- Lower part of a toy quadcopter's removable battery pack. It holds the cell and locks the pack in its holder. Datum: holder floor z 0, body centre y 0, nose +y, mm.
- Cell: pouch 20 × 25 × 10, with a circuit 16 × 2.5 × 6 at its tail.
- Holder: guides at x ±11.1, 2 high. The sill is 0.9 thick, with a window 10 wide from y 21.2 to 25.0. Its front end slopes from y 27.2 at the top to 28.4 below. A stop stands at y −19.0.
- Two contact plates, 6.9 × 8.9 × 0.25, stand upright at x ±4, outer faces at y −17.8. Sprung contacts 4 wide press on them from the tail at z 5, up to 2.3 N each.
- A lid closes it at z 11.5. The lid's fixed thumb grip lies over y 31 to 38, underside z 3.9.
- A child releases the pack with a pinch of at most 10 N.
- Room air, dry to humid.
- 100,000 a year.

The latch decides the material: PA6 springs thousands of times and stays tough. The box is injection moulded with it, 22 mm wide and 11.5 mm high with 0.6 mm walls. Its tail corners taper, to find the holder's mouth.

The latch is a strip 11 mm wide and 1.4 mm thick. Its barb hangs 1.0 mm into the sill's window, ramped toward the tail and square toward the nose. Raising it 1.0 mm takes about 4 N at the pad with moist nylon and 7.5 N dry. The nose wall is doubled above the root, where the strip bends hardest. The pad lies 6 mm under the thumb grip and has a lip for the finger.

At the tail, each plate stands on a ledge behind a notch in the wall. A rib behind it takes the contact's push, and a fin keeps the two plates apart.

CAD program (CadQuery, mm):

```python
"""Battery drawer."""

import math
import cadquery as cq

DRAFT = 1.0
SHUT_OFF = 3  # the lean of edges along which the halves of a mould pass each other
PLAY = 0.1
INSIDE_R = 0.4  # where floors meet walls
BODY_R = 1.5
BARB_LAND = 0.4
DRAWER_W, DRAWER_H, DRAWER_FROM, DRAWER_TO, DRAWER_WALL = 22, 11.5, -18.5, 13.6, 0.6
DRAWER_TAPER, DRAWER_TAPER_L = 2.5, 4.5  # the leading corners
LATCH_W, LATCH_T, LATCH_ROOT_Y, LATCH_KNEE_Y, LATCH_TIP_Y, LATCH_DROP = 11, 1.4, 14.3, 28.5, 38, 3.5
LATCH_CATCH_Y, LATCH_BARB, LATCH_RAMP, LATCH_BARB_W = 25, 1, 3, 9
LATCH_LIFT = 0.2  # the spring clears the sill, so that the barb always drops home
LATCH_TOP = LATCH_LIFT + LATCH_T
GRIP_L = 7
GRIP_LIP = 1.5
CONTACT_PITCH, CONTACT_Y, CONTACT_H = 8, DRAWER_FROM + DRAWER_WALL + PLAY, 5
PLATE_T = 0.25
PLATE_FOOT = 2.5
PLATE_WINDOW_W = 5.4


def tan(degrees):
    return math.tan(math.radians(degrees))


def tapered(outline, start, end, angle=DRAFT):
    """The outline drawn from height start to height end, narrowing by the draft angle."""
    prism = outline.extrude(abs(end - start), taper=angle)
    if end < start:
        prism = prism.mirror("XY")
    return prism.translate((0, 0, start))


def block(width, length, start, end, at=(0, 0), angle=DRAFT):
    """A drafted rectangular block, full size at height start."""
    return tapered(cq.Workplane("XY").center(*at).rect(width, length), start, end, angle)


def profiled(plane, width, *points):
    """A profile extruded equally to both sides of its plane."""
    return cq.Workplane(plane).polyline(points).close().extrude(width / 2, both=True)


def drawer_plan(inset=0):
    """The pack seen from above, tapered at its tail so that it finds the holder's mouth."""
    x = DRAWER_W / 2
    side = [(x - DRAWER_TAPER, DRAWER_FROM), (x, DRAWER_FROM + DRAWER_TAPER_L), (x, DRAWER_TO)]
    points = [*side, *[(-x, y) for x, y in reversed(side)]]
    outline = cq.Wire.makePolygon([cq.Vector(x, y, 0) for x, y in points], close=True)
    outline = outline.fillet2D(BODY_R, outline.Vertices())
    plan = cq.Workplane("XY").add(outline).toPending()
    return plan.offset2D(-inset) if inset else plan


def drawer_shell(wall):
    """The drawer's outside, or with a wall its inside."""
    shell = tapered(drawer_plan(wall), DRAWER_H, wall, DRAFT / 2)
    return shell.faces("<Z").edges().fillet(INSIDE_R + DRAWER_WALL - wall)


def plate_window():
    """A notch in the drawer's tail wall, which a contact plate closes from inside."""
    grow = 2 * (DRAWER_H - PLATE_FOOT) * tan(SHUT_OFF)
    return block(PLATE_WINDOW_W + grow, 3 * DRAWER_WALL + grow, DRAWER_H, PLATE_FOOT, (0, DRAWER_FROM), angle=SHUT_OFF)


def latch_root():
    """The pad that doubles the nose wall over the latch. It widens toward the rim."""
    rise = DRAWER_H - LATCH_TOP
    pad = block(2 * LATCH_W, 2 * (LATCH_ROOT_Y - DRAWER_TO + DRAWER_WALL), LATCH_TOP, DRAWER_H, (0, DRAWER_TO - DRAWER_WALL), angle=DRAFT / 2)
    return pad.intersect(block(LATCH_W + 2 * rise * tan(SHUT_OFF), LATCH_W, DRAWER_H, LATCH_TOP, (0, DRAWER_TO), angle=SHUT_OFF))


def latch_top():
    """The upper side of the latch: a level spring that steps down to the finger pad."""
    return [(DRAWER_TO - DRAWER_WALL, LATCH_TOP), (LATCH_KNEE_Y + LATCH_T / 2, LATCH_TOP), (LATCH_TIP_Y - GRIP_L + LATCH_T / 2, LATCH_T - LATCH_DROP), (LATCH_TIP_Y, LATCH_T - LATCH_DROP)]


def make_battery_drawer():
    lip = -LATCH_DROP - GRIP_LIP
    # The latch, with a lip for the finger and a barb that is ramped toward the tail; the nose wall is doubled at its root
    latch = profiled("YZ", LATCH_W, (DRAWER_TO - 2 * DRAWER_WALL, LATCH_LIFT), (LATCH_KNEE_Y, LATCH_LIFT), (LATCH_TIP_Y - GRIP_L, -LATCH_DROP), (LATCH_TIP_Y - LATCH_T, -LATCH_DROP),
                     (LATCH_TIP_Y - LATCH_T + 2 * PLAY, lip), (LATCH_TIP_Y - PLAY, lip), *reversed(latch_top()))
    barb = profiled("YZ", LATCH_BARB_W, (LATCH_CATCH_Y - LATCH_RAMP, LATCH_LIFT), (LATCH_CATCH_Y - BARB_LAND, -LATCH_BARB), (LATCH_CATCH_Y, -LATCH_BARB), (LATCH_CATCH_Y, LATCH_LIFT))
    drawer = drawer_shell(0).union(latch).union(barb).union(latch_root()).cut(drawer_shell(DRAWER_WALL))
    # Each contact plate stands on a ledge behind its window, before a rib that takes the spring's force; a fin parts the two
    wall, behind = DRAWER_FROM + DRAWER_WALL / 2, CONTACT_Y + PLATE_T
    for x in (-CONTACT_PITCH / 2, CONTACT_PITCH / 2):
        drawer = (
            drawer.cut(plate_window().translate((x, 0, 0)))
            .union(block(DRAWER_WALL + PLAY, behind + 2 - wall, DRAWER_WALL, PLATE_FOOT, (x, (behind + 2 + wall) / 2), angle=DRAFT / 2))
            .union(block(DRAWER_WALL + PLAY / 2, 2 - PLAY, PLATE_FOOT, CONTACT_H + 2, (x, behind + 1 - PLAY / 2), angle=DRAFT / 2))
        )
    return drawer.union(block(DRAWER_WALL + 2 * PLAY, behind + 1 - wall, DRAWER_WALL, DRAWER_H - 1, (0, (behind + 1 + wall) / 2), angle=DRAFT / 2))


result = make_battery_drawer()
```
